This piece carries the battery unit out ahead of a small brick-built toy vehicle. Positions count from its front end on an 8 mm stud grid, four studs wide. From below, studs 4.88 mm across and 1.7 mm high enter its two outer columns: those of the battery's plates at 4, 12, 20 and 28 mm, and those of the frame's two beams, which begin at 40 mm, at 44, 52 and 60 mm. On top, a mount presses onto all four columns at 44 and 52 mm. It has to be one plate high, 3.2 mm. When a child lifts the vehicle by its nose, the piece bends with about 65 N mm where the beams begin. It is taken apart and rebuilt often, indoors, and 30,000 are needed a year.

One plate of 4 × 8 studs reaches from the battery's front to the third row of beam studs, so no joint falls where the bending is highest. It is injection moulded in ABS, which keeps its grip through many builds, and measures 31.8 × 63.8 mm, 0.2 mm under the grid.

Underneath, 1.5 mm walls and 21 tubes of 6.5 mm hold the studs. Between four tubes there is room for 4.81 mm, and a stud is 4.88 mm, so it grips anywhere on the grid.

The roof is 1.1 mm thick. With the two side walls alone, and no help from the tubes, the section has about 19.5 mm⁴; 65 N mm then gives 65 × 2.4 / 19.5 = 8 MPa, low for ABS. Each of the 32 studs is cored from below by a 2.6 mm dimple, as a solid stud on a thin roof would leave a sink mark.

The model, in FreeCAD:

```python
"""Deck. The origin is the middle of its underside, z up; the brief's positions count from y = -32, toward +y."""

import math

import FreeCAD as App
import Part
from FreeCAD import Vector

PITCH = 8
PLAY = 0.2  # between neighbouring bricks
PLATE_H = 3.2
WALL = 1.5
ROOF = 1.1
STUD_D, STUD_H, STUD_EDGE = 4.88, 1.7, 0.3  # studs and sockets are held to 0.02, as bricks are
DIMPLE_D = 2.6
SOCKET_H = PLATE_H - ROOF
SOCKET_TUBE_D, SOCKET_TUBE_BORE = 6.5, 4.5
EDGE = 0.1
DRAFT = 0.6  # on walls that slide out of a mould
FRAME_STUDS = 4
DECK_STUDS = 8
SHUT_OFF = 3  # draft where steel meets steel


def span(studs):
    return studs * PITCH - PLAY


def grid(nx, ny, z=0):
    return [
        Vector((i - (nx - 1) / 2) * PITCH, (j - (ny - 1) / 2) * PITCH, z)
        for i in range(nx)
        for j in range(ny)
    ]


def rectangle(width, length, z=0):
    return Part.makePlane(width, length, Vector(-width / 2, -length / 2, z))


def disc(diameter, center):
    circle = Part.Circle(center, Vector(0, 0, 1), diameter / 2)
    return Part.Face(Part.Wire(circle.toShape()))


def stud():
    body = Part.makeCylinder(STUD_D / 2, STUD_H)
    top = [e for e in body.Edges if e.CenterOfMass.z > STUD_H - 0.01]
    return body.makeFillet(STUD_EDGE, top)


def dimple(roof):
    """Cores a stud from below, through the roof that it stands on"""
    height = roof + STUD_H - ROOF
    top_radius = DIMPLE_D / 2 - height * math.tan(math.radians(SHUT_OFF))
    return Part.makeCone(DIMPLE_D / 2, top_radius, height, Vector(0, 0, -roof))


def sockets(nx, ny):
    """Plan of the room under a brick: each stud is gripped by the pins or tubes next to it and, at the edge, by the wall."""
    centers = grid(nx - 1, ny - 1)
    room = rectangle(span(nx) - 2 * WALL, span(ny) - 2 * WALL)
    room = room.cut([disc(SOCKET_TUBE_D, p) for p in centers])
    bores = [disc(SOCKET_TUBE_BORE, p) for p in centers]
    return room.Faces + bores


nx = FRAME_STUDS
ny = DECK_STUDS

inset = 2 * PLATE_H * math.tan(math.radians(DRAFT))
bottom = rectangle(span(nx), span(ny))
top = rectangle(span(nx) - inset, span(ny) - inset, PLATE_H)
part = Part.makeLoft([bottom.OuterWire, top.OuterWire], True, True)
part = part.makeChamfer(EDGE, [e for e in part.Edges if e.CenterOfMass.z > 0.01])
part = part.cut([face.extrude(Vector(0, 0, SOCKET_H)) for face in sockets(nx, ny)])

places = grid(nx, ny, PLATE_H)
one_stud = stud()
one_dimple = dimple(ROOF)
part = part.fuse([one_stud.translated(p) for p in places]).removeSplitter()
part = part.cut([one_dimple.translated(p) for p in places])

result = part
Part.show(result)
```
